Design the small gear that turns a camera mast on an outdoor robot. It sits on a servo's 10 mm shaft, which has a 3 mm wide key and a shoulder 0.5 mm below the big gear's lower face; the shaft ends 11 mm above that shoulder. Its seat for the gear is turned to 9.96 mm, to leave a gap for retaining compound. The big gear is anodised aluminium, with 68 teeth of module 1.5, a 20 degree pressure angle and a face 10 mm wide, and its axis is 66 mm away. The mast turns endlessly in both directions at up to 45 degrees a second and needs 40 N m at peak. The gears run under a cover, out of the rain. Fifty a year are wanted.

The distance of 66 mm leaves 20 teeth for this gear and a ratio of 3.4. At 40 N m on the mast it carries 11.8 N m, which is 784 N at its 15 mm pitch radius. Over the 10 mm of shared face the tooth root sees about 784 / (10 × 1.5 × 0.32) = 163 MPa.

The pinion's teeth meet 3.4 times as often as the wheel's, so it gets the harder material: 42CrMo4, turned, hobbed and blackened. It is 11 mm long and overlaps the wheel by 0.5 mm at each end, so a small error in height costs no contact.

The teeth are 0.1 mm thinner than nominal, to keep the pair from binding. A broached keyway takes the torque in both directions, and about 6.5 mm of steel remains between it and the tooth roots. Retaining compound between the 10 mm bore and the shaft keeps the pinion down on the shoulder.

The part in build123d (millimetres):

```python
"""Pan pinion."""

import math
from build123d import *

PAN_MODULE = 1.5
PINION_TEETH = 20
UP = (Align.CENTER, Align.CENTER, Align.MIN)
CUT = Mode.SUBTRACT


def block(x, y, z, mode=Mode.ADD):
    with Locations((sum(x) / 2, sum(y) / 2, sum(z) / 2)):
        Box(abs(x[1] - x[0]), abs(y[1] - y[0]), abs(z[1] - z[0]), mode=mode)


def disc(d, z0, z1, mode=Mode.ADD):
    with Locations((0, 0, min(z0, z1))):
        Cylinder(d / 2, abs(z1 - z0), align=UP, mode=mode)


def teeth(module, count, backlash=0.1):
    """Involute gear outline, 20 degrees, with a tooth on +X."""
    pitch, alpha = module * count / 2, math.radians(20)
    base, root, tip = pitch * math.cos(alpha), pitch - 1.25 * module, pitch + module
    involute = lambda r: math.tan(a := math.acos(min(base / r, 1))) - a
    half = lambda r: math.degrees((math.pi * module - 2 * backlash) / (4 * pitch) + involute(pitch) - involute(r))
    first = max(base, root)
    radii = [root] * (first > root) + [first + (tip - first) * k / 4 for k in range(5)]
    flank = [(r, -half(r)) for r in radii] + [(r, half(r)) for r in radii[::-1]]
    with BuildSketch() as gear:
        Polygon(*[Vector(r, 0).rotate(Axis.Z, a + 360 * k / count) for k in range(count) for r, a in flank], align=None)
    return gear.sketch


with BuildPart() as pinion:
    extrude(teeth(PAN_MODULE, PINION_TEETH), 11)
    disc(10, 0, 11, CUT)
    block((0, 6.4), (-1.5, 1.5), (0, 11), CUT)  # DIN 6885 keyway

result = pinion.part
```
